A pool cleaner's hose must turn freely on its head; this connector is the turning half. Heights are from the washer it stands on, 49.4 mm across with a 42 hole.

- Swivel body: bore 50.4 up to 4, then 54.9 from 5.5, widening slightly. Two fixed bars, 4 thick, cross it from 9.5, each 25.35 from the axis; they must hold the connector in.
- Grip ring: bore 50, from 21.5 to 50, to turn with the connector and stay on. It has two opposite tongues, 13 wide between 2.4 slits that run up to 39.5, each with a window 6.6 wide from 24.4 to 27.9.
- Hose cuff: starts at 51, soft bore about 41, 27.5 deep. It locks on two opposed 5 mm pins at 61, in line with the tongues.
- A 30 mm pipe stands inside up to 6.5.

Suction 0.4 bar, hose pull 100 N, drops on paving, chlorine. 60,000 a year.

It has to run wet without grease and survive being dropped, so I mould it in an impact grade of PP.

The foot is 49.8 mm across and turns in the 50.4 mm bore with 0.3 mm of play. Above it a flange, 54.2 mm across and 2.5 mm thick, ends 0.4 mm below the bars, which overlap it by 1.75 mm each. I gate the moulding on a flat in that flange, 0.5 mm deep, so what the gate leaves cannot rub; there the overlap is 1.25 mm.

Four small keys fit the slits beside the grip ring's tongues and carry the twist. Two barbs snap into the windows.

The spigot is 41 mm, with a bead 0.3 mm proud that presses into the cuff's soft bore as a seal. Each pin carries 50 N about 2.1 mm from its root: 105 / 12.3 = 9 N/mm², safe in PP. The bore is 36 mm at its tightest, wider than the pipe that feeds it.

The model, in build123d:

```python
"""Hose connector. Z points up toward the hose, and the top of the washer, height 0 in the brief, is at Z = 204.5. The crown is the grip ring."""

import functools
import math
from build123d import *

WALL = 2.5
DRAFT = 0.7
PIPE_TOP_S = 198
CENTRING_T = 2
WASHER_T = 2
SWIVEL_FLOOR_S = PIPE_TOP_S + CENTRING_T + WALL
JOURNAL_R, SLEEVE_R = 24.9, 27.3  # the swivel turns on the connector's foot and the crown's sleeve
FLANGE_R, FLANGE_S = 27.1, 213.6  # the flange between them runs clear of the drafted bore
GATE_FLAT = 0.5
CLIP_T = 4
CLIP_S = FLANGE_S + 0.4
CROWN_TOP_S = 254.5
CROWN_FOOT_S, TONGUE_W, KEY_T, KEY_L = 226, 13, 2.2, 8
BARB_S, BARB_W, BARB_L, BARB_R = 229, 6, 3, 26.1
STUB_R, STUB_TOP_S, STUB_BEAD, STUB_BEAD_S = 20.5, 280, 0.3, 275
PIN_D = 5
PIN_S = 265.5
HUB_TOP_S = 244
CUFF_S = 255.5


def lean(depth, degrees=DRAFT):
    return depth * math.tan(math.radians(degrees))


def turned(points, rounds=(), axis=Axis.Z):
    """A solid of revolution through (radius, height) points; rounds are (point's index, radius)."""
    with BuildPart(mode=Mode.PRIVATE) as p:
        with BuildSketch(Plane.XZ) as section:
            with BuildLine():
                Polyline(*points, close=True)
            make_face()
            for k, radius in rounds:
                fillet(section.vertices().sort_by_distance(points[k])[0], radius)
        revolve(axis=axis)
    return p.part


@functools.cache
def make_hose_connector():
    """Four keys and two barbs carry the crown."""
    foot, flange, step = SWIVEL_FLOOR_S + WASHER_T, FLANGE_S, CUFF_S - 0.3
    with BuildPart() as keys:
        with BuildSketch(Plane.YZ):
            with Locations((0, HUB_TOP_S - 0.05)):
                with GridLocations(TONGUE_W + KEY_T + 0.2, 0, 2, 1):
                    Rectangle(KEY_T, KEY_L, align=(Align.CENTER, Align.MAX))
        extrude(amount=SLEEVE_R)
        with BuildSketch(Plane.XY.offset(CROWN_FOOT_S)):
            Circle(SLEEVE_R - 0.4)
            Circle(JOURNAL_R - 1, mode=Mode.SUBTRACT)
        extrude(amount=CROWN_TOP_S - CROWN_FOOT_S, mode=Mode.INTERSECT)
    with BuildPart() as barb:
        add(turned([(JOURNAL_R - 1, BARB_S), (BARB_R, BARB_S), (BARB_R, BARB_S + 0.6), (JOURNAL_R, BARB_S + BARB_L), (JOURNAL_R - 1, BARB_S + BARB_L)]))
        with Locations((JOURNAL_R, 0, BARB_S)):
            Box(JOURNAL_R, BARB_W, 3 * BARB_L, mode=Mode.INTERSECT)
    with BuildPart() as p:
        add(turned([(JOURNAL_R - 2.2, foot), (JOURNAL_R - 0.5, foot), (JOURNAL_R, foot + 0.5), (JOURNAL_R, flange - WALL - 0.5), (FLANGE_R - 0.4, flange - WALL), (FLANGE_R, flange - WALL + 0.5), (FLANGE_R, flange - 0.15),
                    (JOURNAL_R - 0.4, flange), (JOURNAL_R - 0.4, CLIP_S + CLIP_T + 0.5), (JOURNAL_R, CLIP_S + CLIP_T + 1.5),
                    (JOURNAL_R, step - 0.6), (JOURNAL_R - 0.6, step - 0.1), (STUB_R, step + 0.2), (STUB_R, STUB_BEAD_S - 1.5), (STUB_R + STUB_BEAD, STUB_BEAD_S - 0.5),
                    (STUB_R + STUB_BEAD, STUB_BEAD_S + 0.5), (STUB_R - 0.2, STUB_TOP_S - 1), (STUB_R - 0.8, STUB_TOP_S), (STUB_R - 2.2, STUB_TOP_S), (STUB_R - 2.5, step - WALL), (JOURNAL_R - 2.7, step - WALL - 1)],
                   [(20, 1.2), (19, 1.2)]))
        # a drafted flat on the flange keeps the gate's vestige inside its rim
        with BuildSketch(Plane.XY.offset(foot)):
            flat = FLANGE_R - GATE_FLAT
            Polygon((0, flat), (8, flat - lean(8)), (8, FLANGE_R + 1), (-8, FLANGE_R + 1), (-8, flat - lean(8)), align=None)
        extrude(amount=flange - foot, mode=Mode.SUBTRACT)
        with PolarLocations(0, 2):
            add(keys.part)
            add(barb.part)
        for turn in (0, 180):
            with Locations(Rot(0, 0, turn) * Pos(STUB_R - 1, 0, PIN_S) * Rot(0, 90, 0)):
                length = JOURNAL_R - STUB_R + 0.9
                add(turned([(0, 0), (PIN_D / 2, 0), (PIN_D / 2 - 0.08, length), (1.05, length), (1, length - 2.5), (0, length - 2.5)], [(2, 0.6)]))
    return p.part


result = make_hose_connector()
```
